Deck for a small servo's gears, motor and sensor. Datum: case centre, z = 0 at its lower seam. Upper seam 6.6; outline 40.5 x 20.5.
- x -10: bearing 5 x 8 x 2 from z 7.2, inner ring fixed, 90 N sideways. Sensor below: body 10 x 10, face z 3.2, collar 3.9 x 1, shaft 3; ears at z 0, 1.6 screws at y ±6.7, tips z 3.7.
- x 0.8: bush 4 x 1.6, top z 5.6. Gear 14.7 diameter, z 5.65 to 6.65, lowered 0.6 toward -x, then slid home.
- x 9.8: motor 17 diameter, face z 3.2, nose 6 x 1, M1.6 screws at y ±6, pinion to z 6.7. Above it, a fixed 2.015 pin from z 7.85; its gear, bored 5.4 from z 8.05, thrusts at z 9.9.
- Screws: 2 mm at ±17.9, ±7.9; 1.6 mm at -3, ±8.25, tips z 0.7, through 3.5 bosses in the cover.
- Sleeve rim 0.7, 1.1 deep; cover wall 1.2.

20,000 yearly.

Motor, sensor and three gear axes meet in this part, so I mould it in one piece from PA6-GF30, with 0.6° draft on the outer walls and on those of the hollow below. The tray's inner walls, 3.0 deep with the lip, its ribs, 2.2 high, and the pads for the screws at x -3, 2.2 above the floor and 3.0 below it, have 0.6° too, 0.02 to 0.03 a side; straight, they would drag on the mould as the deck is pushed out. A 1.2 floor carries motor and sensor below and the gears above.

The second pin stands over the motor's pinion. A bridge with a 0.9 roof spans it, open toward the centre axis, with a 4 mm boss that fits inside the gear's 5.4 bore. Lowered 0.6 off its axis, the large gear clears that boss, then slides under it.

The bearing sits on a 5.04 boss, pressed by 0.04. With a 3.2 bore for the sensor's shaft, 90 N acting 1 mm above the shoulder gives about 9 MPa there, and at most about 20 MPa at the boss's foot, 3.8 below the load. Ribs tie the boss to both side walls. Its shoulder has a flat at 2.7 from the axis; a full round would foul the gear on its way in.

Lips 0.8 high locate the cover and overlap the sleeve's rim.

CAD program (build123d, mm):

```python
"""Gear deck. Here z runs from the case's underside: the brief's z = 0 is DECK_Z, 18.8."""

from functools import cache
from math import radians, tan
from build123d import *

CASE_L = 40.5
CASE_W = 20.5
CASE_R = 0.7
DECK_Z = 18.8
COVER_Z = 25.4
DRAFT = 0.6
PLAY = 0.05  # between the deck's lip and the top cover
EASE = 0.15  # seams and small lead-ins
LEAD_IN = 0.3
CORNER_X, CORNER_Y = 17.9, 7.9  # the four case screws
CORNER_BOSS_R, CORNER_HOLE = 1.95, 2.2
LIP_H, LIP_T = 0.8, 0.8
STAGES = [(0.3, 12, 48, 0.025),
          (0.3, 16, 44, 0.025), (0.4, 12, 33, 0.02), (0.4, 14, 40, 0.02)]
PINION_SHIFT = 0.3
WHEEL_SHIFT = -0.45
OUT_X = -10
CENTRE_X = OUT_X + STAGES[3][0] * (STAGES[3][1] + STAGES[3][2]) / 2
MOTOR_X = CENTRE_X + STAGES[0][0] * (STAGES[0][1] + STAGES[0][2]) / 2
END_PLAY = 0.05  # at each thrust face
WHEEL_Z = [24.45, 26.85, 32.1, 28.35]  # underside of each wheel's teeth
DRUM_ROOF = 2.5
DRUM_TOP = 31.25
DECK_BUSH_D, DECK_BUSH_BORE = 4, 2
PIN_D = DECK_BUSH_BORE + 0.015  # the pins are ground, and pressed into the deck's bush and the bridge
BUSH_L = 1.6
LOW_BUSH_Z = WHEEL_Z[0] - END_PLAY - BUSH_L
PINION_2_Z = DRUM_TOP - DRUM_ROOF
LOW_BEARING, LOW_BEARING_Z = (5, 8, 2), 26  # MR85
WALL = 1.2
TOP_SCREW_X = -3
TOP_SCREW_Y = 8.25
TOP_BOSS_D = 3.5
GEAR_1_ROOM = 0.15  # under gear 1, and on its diameter, where it passes the top screws' pads
PLASTIC_PRESS = 0.04
FLOOR_Z, FLOOR_T, FLOOR_R = 22, 1.2, 0.4
BRIDGE_Z, BRIDGE_T, BRIDGE_D, BRIDGE_OPEN, BRIDGE_BOSS_D = 25.75, 0.9, 8, 1.4, 4
SHOULDER_D, SHOULDER_FLAT = 5.9, 2.7
NOSE_PLAY = 0.04  # on the diameter of the motor's nose
GEAR_1_SLIDE = 0.6  # gear 1 is lowered this far off its pin, then pushed under the bridge
HANG_Z, PAD_D, POT_PAD_Z, BOSS_RIB_T = 19, 3.3, 24, 1
DECK_BUSH_BOSS_D, PIN_HOLE = 6.4, PIN_D - 0.02  # the second pin is pressed into the bridge
RIM_T = 0.7
SIDE_PLAY, LENGTH_PLAY = 0.15, 0.25  # between the lower lip and the sleeve's rim, for the nylon's scatter and swelling
ROOM_INSET = 1.55  # thickness of the deck's walls at the lower seam
MOTOR_NOSE = (6, 1)
MOTOR_PCD = 12
POT_W = 10
POT_H = 4.5
POT_COLLAR = (3.9, 1)
POT_SHAFT = 3
POT_EAR_Y = 6.7
TOP_SCREW = (1.6, 16, 3.2, 1.3)
POT_SCREW = (1.6, 5, 3.2, 1.3)
TIP_ROOM = 0.6  # in a blind hole
PILOT, SMALL_HOLE = 0.8, 1.8  # a thread-forming screw's pilot hole as a share of its thread; clearance for 1.6
UP = (Align.CENTER, Align.CENTER, Align.MIN)
CORNERS = [(i * CORNER_X, j * CORNER_Y) for i in (-1, 1) for j in (-1, 1)]
TOP_SCREWS = [(TOP_SCREW_X, j * TOP_SCREW_Y) for j in (-1, 1)]
POT_SCREWS = [(OUT_X, j * POT_EAR_Y) for j in (-1, 1)]
MOTOR_SCREWS = [(MOTOR_X, j * MOTOR_PCD / 2) for j in (-1, 1)]
FLOOR_TOP = FLOOR_Z + FLOOR_T
POT_EAR_Z = FLOOR_Z - POT_H


def level(z):
    return Plane.XY.offset(z)


def lean(height, angle=DRAFT):
    return height * tan(radians(angle))


def plan(inset, radius=CASE_R, ends=None):
    """The case's outline, drawn in by inset, or at its ends by another amount."""
    with BuildSketch(mode=Mode.PRIVATE) as outline:
        RectangleRounded(CASE_L - 2 * (ends or inset), CASE_W - 2 * inset, radius)
    return outline.sketch


def corner_pads(reach, radius):
    """A pad in each corner of the case that reaches so far inward past its screw."""
    side = 2 * (reach + CASE_L / 2 - CORNER_X)
    with BuildSketch(mode=Mode.PRIVATE) as pads:
        with GridLocations(CASE_L, CASE_W, 2, 2):
            RectangleRounded(side, side, radius)
    return pads.sketch


def lip(outer, inner, ends=None):
    """A lip along the four walls between two insets, which stops short of the corner bosses."""
    with BuildSketch(mode=Mode.PRIVATE) as strips:
        add(plan(outer, ends=ends))
        add(plan(inner), mode=Mode.SUBTRACT)
        add(corner_pads(CORNER_BOSS_R + 0.5, 0.1), mode=Mode.SUBTRACT)
    return strips.sketch


def sleeve_lip():
    return lip(RIM_T + SIDE_PLAY, ROOM_INSET, ends=RIM_T + LENGTH_PLAY)


def turned(profile):
    """A solid of revolution about z through (radius, z) points."""
    with BuildPart(mode=Mode.PRIVATE) as solid:
        with BuildSketch(Plane.XZ):
            with BuildLine():
                Polyline(*profile, close=True)
            make_face()
        revolve(axis=Axis.Z)
    return solid.part


def bore(d, mouth, floor, lead_in=EASE, draft=0):
    """What a hole takes away, from its chamfered mouth to its floor."""
    way, r = (1 if floor > mouth else -1), d / 2
    return turned([(0, mouth), (r + lead_in, mouth), (r, mouth + way * lead_in), (r - lean(abs(floor - mouth), draft), floor), (0, floor)])


def gear_tray():
    """The hollow over the deck's floor, with the corner bosses that stand in it"""
    top = COVER_Z + LIP_H
    deep = top - FLOOR_TOP
    with BuildPart(mode=Mode.PRIVATE) as room:
        with BuildSketch(level(top)):
            add(plan(WALL + PLAY + LIP_T))
        extrude(amount=-deep, taper=DRAFT)
        fillet(room.edges().group_by(Axis.Z)[0], FLOOR_R)
        with BuildSketch(level(top)):
            add(corner_pads(CORNER_BOSS_R, CORNER_BOSS_R))
        extrude(amount=-deep, taper=-DRAFT, mode=Mode.SUBTRACT)  # they widen toward the floor
    return room.part


@cache
def deck_underside():
    """The hollow under the deck's floor, with the bosses that hang in it"""
    deep = FLOOR_Z - DECK_Z
    with BuildPart(mode=Mode.PRIVATE) as room:
        with BuildSketch(level(DECK_Z)):
            add(plan(ROOM_INSET))
        extrude(amount=deep, taper=DRAFT)
        fillet(room.edges().group_by(Axis.Z)[-1], FLOOR_R)
        with BuildSketch(level(FLOOR_Z)):
            add(corner_pads(CORNER_BOSS_R + lean(deep), CORNER_BOSS_R))
        extrude(amount=-deep, taper=DRAFT, mode=Mode.SUBTRACT)
        with Locations(*[(x, y, HANG_Z) for x, y in TOP_SCREWS]):
            Cone(PAD_D / 2, PAD_D / 2 + lean(deep), deep, align=UP, mode=Mode.SUBTRACT)
        with BuildSketch(level(FLOOR_Z)):  # carry the potentiometer's ears
            with Locations((OUT_X, 0)):
                with GridLocations(0, 2 * (POT_W / 2 + 0.1 + 2.2), 1, 2):
                    RectangleRounded(PAD_D, 4.4, 1.2)
        extrude(amount=-deep, taper=DRAFT, mode=Mode.SUBTRACT)
        with Locations((OUT_X, 0)):
            add(bore(POT_COLLAR[0] + 0.1, FLOOR_Z, FLOOR_TOP, LEAD_IN))
        with Locations((MOTOR_X, 0)):  # locates the motor's nose, and leaves the room under the bridge
            add(bore(MOTOR_NOSE[0] + NOSE_PLAY, FLOOR_Z, BRIDGE_Z, LEAD_IN))
        with Locations(*POT_SCREWS):
            add(bore(PILOT * POT_SCREW[0], DECK_Z, POT_EAR_Z + POT_SCREW[1] + TIP_ROOM))
    return room.part


def gear_data(stage, which):
    """Module, teeth, shift and backlash of a stage's pinion or wheel."""
    module, pinion, wheel, backlash = STAGES[stage]
    return (module, pinion, PINION_SHIFT, backlash) if which == "pinion" else (module, wheel, WHEEL_SHIFT, backlash)


def tip_d(stage, which):
    module, teeth, shift, _ = gear_data(stage, which)
    return module * (teeth + 2 + 2 * shift)


thread_z = WHEEL_Z[0] - GEAR_1_ROOM  # the top screws bite below gear 1
with BuildPart() as deck:
    with BuildSketch(level(DECK_Z)):
        add(plan(0))
    extrude(amount=COVER_Z - DECK_Z, taper=DRAFT)
    chamfer(deck.edges().group_by(Axis.Z)[-1], EASE)
    # Gear tray, the lip that locates the top cover, and the lip that overlaps the sleeve's rim
    with BuildSketch(level(COVER_Z)):
        add(lip(WALL + PLAY, WALL + PLAY + 2 * LIP_T))  # the tray cuts it to its thickness
        with Locations((TOP_SCREW_X, 0)):
            Rectangle(TOP_BOSS_D + 0.6, CASE_W, mode=Mode.SUBTRACT)
    extrude(amount=LIP_H)
    add(gear_tray(), mode=Mode.SUBTRACT)
    chamfer(deck.edges().group_by(Axis.Z)[-1], 0.2)
    with BuildSketch(level(DECK_Z)):
        add(sleeve_lip())
    extrude(amount=-LIP_H)
    chamfer(deck.edges().group_by(Axis.Z)[0], 0.2)
    # Pads for the top screws, clear of gear 1 on its way in
    with Locations(*[(x, y, FLOOR_TOP) for x, y in TOP_SCREWS]):
        Cone(PAD_D / 2 + lean(COVER_Z - FLOOR_TOP), PAD_D / 2, COVER_Z - FLOOR_TOP, align=UP)
    with BuildSketch(level(thread_z)):
        with Locations((CENTRE_X - GEAR_1_SLIDE / 2, 0)):
            SlotCenterToCenter(GEAR_1_SLIDE, tip_d(0, "wheel") + GEAR_1_ROOM)
    extrude(amount=COVER_Z - thread_z, mode=Mode.SUBTRACT)
    # Boss of the lower bearing, ribbed to both walls against the teeth's force
    with BuildSketch(level(COVER_Z)):
        with Locations((OUT_X, 0)):
            Rectangle(BOSS_RIB_T, CASE_W - 2 * WALL)
    extrude(amount=FLOOR_TOP - COVER_Z, taper=-DRAFT)
    with Locations(*[(x, y, FLOOR_TOP) for x, y in POT_SCREWS]):
        Cylinder(PAD_D / 2, POT_PAD_Z - FLOOR_TOP, align=UP)
    with BuildSketch(level(FLOOR_TOP)):
        with Locations((OUT_X, 0)):
            Circle(SHOULDER_D / 2)
        with Locations((OUT_X + SHOULDER_FLAT, 0)):
            Rectangle(1, SHOULDER_D, align=(Align.MIN, Align.CENTER), mode=Mode.SUBTRACT)
    extrude(amount=LOW_BEARING_Z - FLOOR_TOP)
    with Locations((OUT_X, 0, LOW_BEARING_Z)):
        Cylinder((LOW_BEARING[0] + PLASTIC_PRESS) / 2, LOW_BEARING[2], align=UP)
    chamfer(deck.edges().group_by(Axis.Z)[-1], LEAD_IN)
    # Boss of the centre bush
    bush_boss_z = LOW_BUSH_Z + BUSH_L - 0.1
    with Locations((CENTRE_X, 0, FLOOR_TOP)):
        Cylinder(DECK_BUSH_BOSS_D / 2, bush_boss_z - FLOOR_TOP, align=UP)
    with Locations((CENTRE_X, 0)):
        add(bore(DECK_BUSH_D - PLASTIC_PRESS, bush_boss_z, LOW_BUSH_Z), mode=Mode.SUBTRACT)
    # Bridge over the motor pinion, open toward gear 1, with the second pin's boss
    with BuildSketch(level(FLOOR_TOP)):
        with Locations((MOTOR_X, 0)):
            Circle(BRIDGE_D / 2 + lean(BRIDGE_Z + BRIDGE_T - FLOOR_TOP))
        with Locations((MOTOR_X - BRIDGE_OPEN, 0)):
            Rectangle(BRIDGE_D, 2 * BRIDGE_D, align=(Align.MAX, Align.CENTER), mode=Mode.SUBTRACT)
    extrude(amount=BRIDGE_Z + BRIDGE_T - FLOOR_TOP, taper=DRAFT)
    boss_top = PINION_2_Z - END_PLAY
    with Locations((MOTOR_X, 0, BRIDGE_Z)):
        Cone(BRIDGE_BOSS_D / 2, BRIDGE_BOSS_D / 2 - lean(boss_top - BRIDGE_Z), boss_top - BRIDGE_Z, align=UP)
    with Locations((MOTOR_X, 0)):
        add(bore(PIN_HOLE, boss_top, BRIDGE_Z + BRIDGE_T), mode=Mode.SUBTRACT)
    # Hollow and holes
    add(deck_underside(), mode=Mode.SUBTRACT)
    with Locations((OUT_X, 0, FLOOR_Z)):
        Cylinder(POT_SHAFT / 2 + 0.1, 8, align=UP, mode=Mode.SUBTRACT)
    with Locations(*CORNERS):
        add(bore(CORNER_HOLE, DECK_Z, COVER_Z, 0.2), mode=Mode.SUBTRACT)
    with Locations(*TOP_SCREWS):
        add(bore(TOP_SCREW[0] + 0.1, COVER_Z, thread_z, 0.05), mode=Mode.SUBTRACT)
        add(bore(PILOT * TOP_SCREW[0], thread_z, HANG_Z, 0.15), mode=Mode.SUBTRACT)
    with Locations(*MOTOR_SCREWS):
        add(bore(SMALL_HOLE, FLOOR_TOP, FLOOR_Z, 0.1), mode=Mode.SUBTRACT)

result = deck.part
```
